The control spool of each pump regulator needs a hard, exact bore to run in, with ports that its edges open and shut. All lengths are from the regulator's front cover.

The iron body has a 24.00 mm bore, 60 mm deep, ending at a step with a 14 mm hole. Supply oil at up to 343 bar enters from the side at 30 mm. The way to the servo leaves from below at 42 mm. The far end is open to the drained case.

The spool is 9.97 mm thick. At rest its 4.4 mm wide land is centred on 42 mm, and it should just overlap the servo port. It moves 1.5 mm each way. A return spring, 16.5 mm outside, sits round its front part and needs a fixed seat at 18 mm. A 13 mm shoulder on the spool, at 16.5 mm, should stop against the same seat.

Mineral oil, -20 to 95 °C. Plan for 3,000 a year.

The port edges meter oil at 343 bar and would wear in iron. The sleeve is therefore turned from 16MnCr5, case-hardened, ground outside and honed inside.

Outside it is 23.98 mm, so 0.02 mm of play seals it without rings. At 59.7 mm it is 0.3 mm shorter than its bore, and the front cover can't clamp it.

The spool's bore is 10.00 mm. The ports are 4 mm holes drilled right across at 30 and 42 mm. Under the 4.4 mm land the servo port is covered with 0.2 mm over on each side, and 1.5 mm of travel opens it by 1.3 mm. A groove 5 mm wide and 2 mm deep runs round the outside at each port, so oil reaches it however the sleeve is turned. Between the grooves 7 mm of close fit keep supply from servo.

Up to 18 mm from the cover it is bored to 17 mm for the spring. The step behind is the spring's seat and stops the spool.

The part in CadQuery (millimetres):

```python
"""Sleeve. Its axis is z, and the front cover's face is at z = 70 (BODY_X): take 70 off each z for the length from the cover."""

import cadquery as cq

OWN_X = 100
CONTROL_X = 112
BODY_X = 70
SPOOL_D = 10
SLEEVE_D = 24
SLEEVE_END = 130

RETURN_SEAT_X, SLEEVE_X, SLEEVE_PLAY = 88, BODY_X + 0.3, 0.02

# A diameter with a chamfer at each end, bored from the return seat's end
sleeve = (
    cq.Workplane("XY", origin=(0, 0, SLEEVE_X))
    .circle((SLEEVE_D - SLEEVE_PLAY) / 2)
    .extrude(SLEEVE_END - SLEEVE_X)
    .faces("|Z")
    .edges()
    .chamfer(0.5)
    .faces("<Z")
    .workplane(origin=(0, 0, SLEEVE_X))
    .cboreHole(SPOOL_D, 17, RETURN_SEAT_X - SLEEVE_X)
)

# Grooves round the outside
for x in (OWN_X, CONTROL_X):
    groove = (
        cq.Workplane("XY", origin=(0, 0, x - 2.5))
        .circle(SLEEVE_D)
        .circle(20 / 2)
        .extrude(5)
    )
    sleeve = sleeve.cut(groove)

# Cross ports
ports = (
    cq.Workplane("XZ")
    .pushPoints([(0, x) for x in (OWN_X, CONTROL_X)])
    .circle(4 / 2)
    .extrude(SLEEVE_D / 2, both=True)
)

result = sleeve.cut(ports)
```
